Every controller needs a marking that stays readable for the life of a bus battery: type, serial number and a high-voltage warning, printed singly as units pass their final test.

It goes on the black glass-filled polyester cover, in a flat recess 36.5 × 23.5 mm with 2 mm corner radii and 0.8 mm depth. In the recess's centre is a round well, 6 mm across and 0.4 mm deep, left by moulding, which the marking should hide. It is put on by hand at the end of the bench and must not need careful aiming. The surroundings are dry, -40 to 85 °C, and other parts may rub across the face. We need 30,000 a year.

White polyester film with its own adhesive takes print from a desk printer, bears 85 °C and needs no tool at the bench. It is 0.1 mm thick, so it lies 0.7 mm below the face, where passing parts don't rub it. The film is stiff enough to bridge the 6 mm well.

The size is 34 × 21 mm. That leaves 1.25 mm to the recess on every side, so a hand can place it without an edge climbing the wall. The corners have a 1.5 mm radius, since a sharp corner is the first to lift.

A plain outline like this is cut on a steel-rule die, which costs little and serves 30,000 a year easily.

The model, in FreeCAD:

```python
"""Label."""

import FreeCAD as App
import Part
from FreeCAD import Vector

LABEL = (34, 21)
LABEL_R = 1.5
LABEL_T = 0.1

label = Part.makeBox(LABEL[0], LABEL[1], LABEL_T, Vector(-LABEL[0] / 2, -LABEL[1] / 2, 0))
corners = [e for e in label.Edges if abs(e.CenterOfMass.z - LABEL_T / 2) < 1e-3]
label = label.makeFillet(LABEL_R, corners)

result = label
Part.show(result)
```
